Four of these carry a tray conveyor on the low frame of a packing cell. Take the frame's top face as zero: it is 3 mm sheet with a 30 mm hole at each place. The conveyor's bearer, 12.7 mm thick with a 26 mm hole, has to lie 154.3 mm above it, and a sleeve with an M24 thread 42 mm deep clamps it from above. Conveyor and trays weigh 150 kg, and a tool overhead can press down with 1.6 kN; if only two posts bear, each takes about 1.5 kN. The hall is wiped daily. Yearly need: 80.

The post has to stand square on thin sheet, hold a height and end in a stud. All of that is round, so it is one turned piece of 304, which can be welded to the frame.

A 29.6 mm spigot, as long as the sheet is thick, centres it in the 30 mm hole and ends flush below. The body is 42 mm in diameter, which leaves a 6 mm ring on the sheet around the hole and an 8 mm ring under the bearer. At 1.5 kN the body sees only 1.1 MPa; those two seats decide its diameter. Its length is the 154.3 mm asked for, so the shoulder itself sets the conveyor's height.

The M24 stud is 50 mm long. The bearer takes 12.7 mm of it and 37.3 mm enter the sleeve, so the sleeve clamps before the stud reaches the bottom of its thread. A 2 mm chamfer starts the thread.

The part in FreeCAD (millimetres):

```python
"""Stand post."""

import FreeCAD as App
import Part
from FreeCAD import Vector

T3 = 3.04
T13 = 12.7
LOW_Z = 85
LOW_H = 150
LOW_HOLE = 30
SIDE_Z = (402, 625)
STAND_D = 42
STAND_H, STAND_STUD = SIDE_Z[0] - T13 - LOW_Z - LOW_H, 50

spigot = Part.makeCylinder((LOW_HOLE - 0.4) / 2, T3, Vector(0, 0, -T3))
post = Part.makeCylinder(STAND_D / 2, STAND_H)
stud = Part.makeCylinder(24 / 2, STAND_STUD, Vector(0, 0, STAND_H))
body = post.multiFuse([spigot, stud]).removeSplitter()

top = [e for e in body.Edges if e.CenterOfMass.z > STAND_H + STAND_STUD - 0.01]
result = body.makeChamfer(2, top)
Part.show(result)
```
